A 0.3 kg gear motor drives a robot's lifting screw from above, shaft down, and this part carries it on four posts that end in M3 threads at (±21, ±10) mm from the screw's axis. The gearhead is 32 mm across, with a 16 mm boss 2 mm high, four M3 threads on a 26 mm circle and a 20 mm shaft that must reach at least 12.5 mm below the posts' tops, into an 18 mm flexible coupling that turns 6 mm beneath them. The reaction is at most 0.5 N m, the column's shell begins 17 mm behind the axis, and the yearly need is 150.

With 0.5 N m shared by four screws 23 mm from the axis, each holds about 5 N, so a 3 mm aluminium plate is ample. It is laser-cut, 56 x 31 mm, which keeps it 1.5 mm clear of the shell behind. The thickness leaves 17 mm of shaft below the posts' tops.

The motor's screws come from below and are countersunk, so nothing stands down toward the turning coupling. The screws into the posts come from above, and their heads clear the gearhead by 4.5 mm.

The bore is 16.3 mm for the 16 mm boss. That is close enough, because the flexible coupling takes up the small offset, and no reaming is needed.

The model, in CadQuery:

```python
"""Lift motor plate, drawn in the robot's coordinates: z is up from the floor and the shell behind lies toward -y.

The screw's axis stands at x = 0, y = 61, and the posts' tops, on which the plate lies, are at z = 819.
"""

import cadquery as cq

CLEARANCE = {3: 3.4, 4: 4.5, 5: 5.5, 6: 6.6, 8: 9}  # ISO 273 medium
SMALL_MOTOR_BOSS = 16
SMALL_MOTOR_CIRCLE = 26
SMALL_MOTOR_SCREW = 3
RETAINER_T = 2
MOTOR_PLATE_T = 3
MAST_Y = 61
HEAD_D = 31
LIFT_BLOCK_TOP = 777
LIFT_BLOCK_W = 56
LIFT_POSTS = (21, 10)
LIFT_POST_L = 40
LIFT_PLATE_Z = LIFT_BLOCK_TOP + RETAINER_T + LIFT_POST_L

z = LIFT_PLATE_Z
thickness = MOTOR_PLATE_T
bore = SMALL_MOTOR_BOSS + 0.3

plate = (
    cq.Workplane("XY", origin=(0, MAST_Y, z))
    .rect(LIFT_BLOCK_W, HEAD_D)
    .extrude(thickness)
    .edges("|Z")
    .fillet(3)
)

# Bore for the motor's boss, and clearance holes for the posts' screws
plate = (
    plate.faces(">Z")
    .workplane(origin=(0, MAST_Y, z + thickness))
    .hole(bore)
    .faces(">Z")
    .workplane(origin=(0, MAST_Y, z + thickness))
    .rarray(2 * LIFT_POSTS[0], 2 * LIFT_POSTS[1], 2, 2)
    .hole(CLEARANCE[3])
)

# Countersunk (ISO 10642) holes for the motor's screws, from below
plate = (
    plate.faces("<Z")
    .workplane(origin=(0, MAST_Y, z))
    .polarArray(SMALL_MOTOR_CIRCLE / 2, 45, 360, 4)
    .cskHole(CLEARANCE[SMALL_MOTOR_SCREW], 2 * 1.12 * SMALL_MOTOR_SCREW, 90)
)

result = plate
```
